The pinion that drives a servo's output gear is the hardest-worked small gear in the box. It spins on a fixed, hardened 2.0 mm dowel (m6), between two plastic faces 7.5 mm apart; call a point 0.05 mm above the lower face zero.

The output gear has 38 teeth, module 0.4, 20 degrees, profile shift -0.35, 9.6 mm away, with its face from 0.1 to 4.1 mm. The ratio is 3.8:1 and the output stalls at 0.84 N m. Drive arrives through a bronze wheel on the same axis, 2.8 mm thick with a plain 4.4 mm bore, which sits from 4.5 to 7.3 mm and must be fixed to this part. Motion is to and fro, in grease. Quantity: 30,000 a year.

The last mesh carries 0.84 / 0.0076 = 111 N, or about 230 MPa at the root on a 4 mm face with a form factor of 0.3. Flank pressure is high too, so this is 16MnCr5, hobbed from turned bar, case hardened and ground on its ends.

Ten teeth give the ratio, and a shift of +0.35 thickens them at the root. The root circle is 3.28 mm, which leaves 0.62 mm of wall around the bore; that is the thin spot.

I hob the teeth over the full 7.3 mm and then turn them down to 4.46 mm on the top 2.8 mm. These ten stubs press into the bronze wheel with 0.06 mm of interference and bite like a knurl. The wheel comes to rest on the full teeth's ends at 4.5 mm, and a small lead-in starts it straight.

The bore is 2.03 mm. I expect the press fit to take away 0.01 mm, and an m6 dowel measures 2.002 to 2.008 mm, so 0.012 to 0.018 mm is left to run on.

The model, in CadQuery:

```python
"""Fourth pinion."""

import math
import cadquery as cq

LEAD_IN = 0.3
MOTOR_SHAFT_D = 1.5
PRESSURE_ANGLE = 20
SHIFT = 0.35
PIN_PLAY = 0.02
PINION_BACKLASH = 0.01
WHEEL_PRESS, PIN_PRESS = 0.06, 0.02
BORE_ALLOWANCE = (None, 0, 0, 0.01, 0.01)  # the last two pinions run on m6 dowels, and their wheels press their bores in
MODULE, LAST_MODULE = 0.3, 0.4
MESHES = (  # module, pinion's teeth, wheel's teeth, shift
    (MODULE, 10, 29, SHIFT),  # motor to first gear
    (MODULE, 13, 34, SHIFT),  # first to second
    (MODULE, 10, 32, SHIFT),  # second to third
    (MODULE, 14, 31, SHIFT),  # third to fourth
    (LAST_MODULE, 10, 38, SHIFT),  # fourth to output
)
PINION_Z = ((21.2, 23.2), (21.9, 25.2), (21.8, 25.2), (18.6, 23.8), (14.2, 21.5))  # motor, first to fourth gear
WHEEL_Z = (None, (21.9, 22.9), (24.2, 25.2), (21.9, 23.8), (18.7, 21.5), (14.3, 18.3))  # first to fourth gear, output; 0.4 apart where they overlap
STUB_D = (None, 4.2, 3.3, 4.5, 4.4)  # bores of the wheels, which sit on the pinions' shortened teeth
PINS = (None, (1.2, 7, 20.0), (1.2, 7, 20.0), (1.5, 12, 14.9), (2.0, 16, 10.9))  # diameter, length, lower end; a push fit at both ends


def polar(start, length, angle):
    return (start[0] + length * math.cos(math.radians(angle)), start[1] + length * math.sin(math.radians(angle)))


def tip_d(module, teeth, shift):
    return module * (teeth + 2 + 2 * shift)


def pinion_d(gear):
    module, teeth, _, shift = MESHES[gear]
    return tip_d(module, teeth, shift)


def gear_outline(module, teeth, shift, backlash):
    """Involute teeth, the first on +X."""
    pressure, pitch_r = math.radians(PRESSURE_ANGLE), module * teeth / 2
    base_r, root_r = pitch_r * math.cos(pressure), pitch_r - module * (1.25 - shift)
    tip_r = tip_d(module, teeth, shift) / 2
    thick = module * (math.pi / 2 + 2 * shift * math.tan(pressure)) - backlash

    def half(r):
        roll = math.acos(min(base_r / r, 1))
        return math.degrees(thick / (2 * pitch_r) + math.tan(pressure) - pressure - math.tan(roll) + roll)

    foot_r, step = max(base_r, root_r), 360 / teeth
    middle_r = (foot_r + tip_r) / 2
    outline = cq.Workplane("XY").moveTo(*polar((0, 0), root_r, -half(root_r)))
    for k in range(teeth):

        def at(r, angle):
            return polar((0, 0), r, k * step + angle)

        if foot_r > root_r:
            outline = outline.lineTo(*at(foot_r, -half(foot_r)))
        outline = (
            outline.threePointArc(at(middle_r, -half(middle_r)), at(tip_r, -half(tip_r)))
            .threePointArc(at(tip_r, 0), at(tip_r, half(tip_r)))
            .threePointArc(at(middle_r, half(middle_r)), at(foot_r, half(foot_r)))
        )
        if foot_r > root_r:
            outline = outline.lineTo(*at(root_r, half(root_r)))
        outline = outline.threePointArc(at(root_r, step / 2), at(root_r, step - half(root_r)))
    return outline.close()


def pinion_bore(gear):
    return PINS[gear][0] + PIN_PLAY + BORE_ALLOWANCE[gear] if gear else MOTOR_SHAFT_D - PIN_PRESS


def stub_z(gear):
    """Where the wheel sits on its pinion, from the pinion's lower end."""
    return [z - PINION_Z[gear][0] for z in WHEEL_Z[gear]]


gear = 4

module, teeth, _, shift = MESHES[gear]
length = PINION_Z[gear][1] - PINION_Z[gear][0]
pinion = gear_outline(module, teeth, shift, PINION_BACKLASH).extrude(length)
if gear:
    low, high = stub_z(gear)
    end, shoulder, way = (0, high, 1) if gear == 1 else (length, low, -1)
    stub_r, clear_r = (STUB_D[gear] + WHEEL_PRESS) / 2, pinion_d(gear)
    pinion = pinion.cut(
        cq.Workplane("XZ")
        .polyline([(stub_r - LEAD_IN / 2, end), (clear_r, end), (clear_r, shoulder), (stub_r, shoulder), (stub_r, end + way * LEAD_IN)])
        .close()
        .revolve(360, (0, 0, 0), (0, 1, 0))
    )
pinion = pinion.cut(cq.Workplane("XY").circle(pinion_bore(gear) / 2).extrude(length))

result = pinion
```
